- Closes the front of a drone's centre frame against spray and holds the pilot's camera.
- Datum: midway between the two frame plates, on the cover's middle plane.
- The plates' inner faces are 45 apart; the upper is 2.5 thick, the lower 4. Both have slots 15 long and 3 wide at 30 left and right.
- The arm roots leave 115 of width here.
- Camera: 22 wide, 22 high and 20 long, plus its lens, with an M2 thread in the middle of each side. It looks forward, and its tilt must be adjustable.
- Two camera leads, 2 and 2.5 thick, pass back into the frame through a rubber grommet that needs an 8 mm hole in a 2.5 panel.
- The cover goes in before the upper plate closes the frame. No load beyond the 14 g camera.
- One per craft, 100 a year.

A panel and a camera bracket in one piece suit powder printing: at 100 a year there is no tool to pay for, and PA12 stands spray.

The panel is 86 × 44.5 and 2.5 thick, as the grommet asks. That leaves 0.25 to each plate. Two 12 mm tabs above and below reach 2.25 into the slots, so closing the upper plate traps the cover without screws.

Two cheeks, 3 thick and 22 apart, stand forward and take one M2 screw each in a 2.4 hole. With a single screw a side, the camera can be tilted and then clamped. The screws' axis is 24 ahead of the panel's middle, which leaves 12.7 behind the level camera for its leads to bend. It also lets the camera's rear corners, 15 from the axis, swing clear. The 8 mm grommet hole is straight behind the camera.

The cover stops well short of the arm roots, so it shields the frame but does not seal it.

The part in CadQuery (millimetres):

```python
"""Nose cover."""

import cadquery as cq

CLEAR = {2: 2.4, 3: 3.4, 4: 4.5, 5: 5.5}
PLATE_T, FRAME_GAP = 2.5, 45
COVER_T = 2.5
COVER_W = 86
TAB_X, TAB_W, TAB_PLAY = 30, 12, 0.25
TABS = (TAB_X, -TAB_X)
GROMMET_HOLE = 8
CAMERA_Y = -24
CAMERA_Z = -2
CAMERA_W = 22
CAMERA_L = 20
CHEEK_T = 3


def cover_panel():
    """A panel that stands between the frame plates, with tabs into both."""
    panel = (
        cq.Workplane("XY")
        .box(COVER_W, COVER_T, FRAME_GAP - 2 * TAB_PLAY)
        .edges("|Y")
        .fillet(2)
    )
    tab = (
        cq.Workplane("XY")
        .box(TAB_W, COVER_T, FRAME_GAP + 2 * (PLATE_T - TAB_PLAY))
        .edges("|Y")
        .fillet(1)
    )
    for x in TABS:
        panel = panel.union(tab.translate((x, 0, 0)))
    return panel


# the camera's cheeks
cheek_x = CAMERA_W / 2 + CHEEK_T
cheeks = (
    cq.Workplane("YZ")
    .moveTo(CAMERA_Y, CAMERA_Z)
    .circle(CAMERA_W / 2 - 2)
    .extrude(cheek_x, both=True)
    .moveTo(-COVER_T / 2, CAMERA_Z)
    .rect(COVER_T / 2, CAMERA_W + 8)
    .extrude(cheek_x, both=True)
    .moveTo(CAMERA_Y / 2, CAMERA_Z)
    .rect(-CAMERA_Y, CAMERA_W - 4)
    .extrude(cheek_x, both=True)
)
camera = (
    cq.Workplane("XY")
    .box(CAMERA_W, 2 * CAMERA_L, CAMERA_W + 10)
    .translate((0, -COVER_T / 2 - CAMERA_L, CAMERA_Z))
)
camera_screws = (
    cq.Workplane("YZ")
    .moveTo(CAMERA_Y, CAMERA_Z)
    .circle(CLEAR[2] / 2)
    .extrude(COVER_W, both=True)
)
# the camera's leads pass a grommet
grommet = (
    cq.Workplane("XZ")
    .moveTo(0, CAMERA_Z)
    .circle(GROMMET_HOLE / 2)
    .extrude(2 * CAMERA_L, both=True)
)

cover = cover_panel().union(cheeks).cut(camera).cut(camera_screws).cut(grommet)

result = cover
```
